Background: a manipulator's forearm begins with a hollow section between the elbow yoke and the wrist's frame. It also shelters wiring. We need two a year, one for each arm, and would like them identical.

Datum: the elbow-side face and the forearm's axis.
- The elbow plate, 140 mm in diameter, lies at 0; the frame's base plate at 104.
- Four M8 bolts run from plate to plate, at ±34 mm by ±34 mm.
- Inside: a circuit board 58 mm square on the elbow plate, and a cable turn of 40 mm radius.
- The wrist cable leaves on the axis through the base plate's 20 mm hole. The grommet in it has a lip 23 mm in diameter, which stands 1.5 mm out of the plate toward the elbow.
- Harness grommet: 16 mm hole, 26 mm from the datum, on the inner side. Motor lead grommet: 6.5 mm hole, same distance, 90° round, on opposite hands for the two arms.
- A motor lies alongside, 85 mm from the axis at its nearest.
- Load: 160 N m of bending.

What's wanted is a stiff can with room for wiring. I turn a cup from 6061 bar, 132 mm outside and 104 long, with a 4 mm wall. The 124 mm bore takes the cable turn, and the outside clears the motor by 19 mm.

Bending gives 160,000 / 50,000 = 3.2 MPa in the wall, so the side holes don't weaken it noticeably. Four millimetres is there for stiffness and for the grommets to grip.

The floor is 6 mm thick and lies against the base plate. It has the four 9 mm bolt holes and a 25 mm hole for the wrist cable, which clears the lip of the base plate's grommet by 1 mm all round. The other end is open, so the board can be wired before the cup goes over it. The long bolts clamp the cup between the plates, and it needs no threads.

Both motor-lead holes are drilled in every piece. That keeps the two roots alike, but one hole on each arm has no lead, and left open it would let dust in on the board. I close it with a blind grommet for a 6.5 mm hole in a 4 mm wall, one for each arm.

The part in CadQuery (millimetres):

```python
"""Forearm root."""

import cadquery as cq

M8_CLEAR = 9
CHEEK_T = 15
CROSS_U = 103
ROOT_D, ROOT_WALL, ROOT_FLOOR, ROOT_END, ROOT_HOLES_U, TIE = 132, 4, 6, 222, 26, 34
ROOT_U = CROSS_U + CHEEK_T
GROMMETS = {"Motor lead grommet": (6.5, 3.6, ROOT_WALL), "Root grommet": (16, 12, ROOT_WALL + 1)}

length, bore = ROOT_END - ROOT_U, ROOT_D - 2 * ROOT_WALL
floor_z = length - ROOT_FLOOR

# a cup, open at the bottom, with a lead-in chamfer on every outside corner
root = (
    cq.Workplane("XY")
    .circle(ROOT_D / 2)
    .circle(bore / 2)
    .extrude(floor_z)
    .union(cq.Workplane("XY", origin=(0, 0, floor_z)).circle(ROOT_D / 2).circle(25 / 2).extrude(ROOT_FLOOR))
    .edges("%CIRCLE")
    .filter(lambda e: e.radius() < bore / 4 or abs(e.Center().z - floor_z) > 1)
    .chamfer(0.5)
)

ties = (
    cq.Workplane("XY", origin=(0, 0, floor_z))
    .rarray(2 * TIE, 2 * TIE, 2, 2)
    .circle(M8_CLEAR / 2)
    .extrude(ROOT_FLOOR)
)
root_hole = (
    cq.Workplane("YZ", origin=(-ROOT_D / 2, 0, ROOT_HOLES_U))
    .circle(GROMMETS["Root grommet"][0] / 2)
    .extrude(6)
)
# one for the motor's lead; a blind grommet closes the other
lead_holes = (
    cq.Workplane("XZ", origin=(0, 0, ROOT_HOLES_U))
    .circle(GROMMETS["Motor lead grommet"][0] / 2)
    .extrude(ROOT_D / 2, both=True)
)

result = root.cut(ties).cut(root_hole).cut(lead_holes)
```
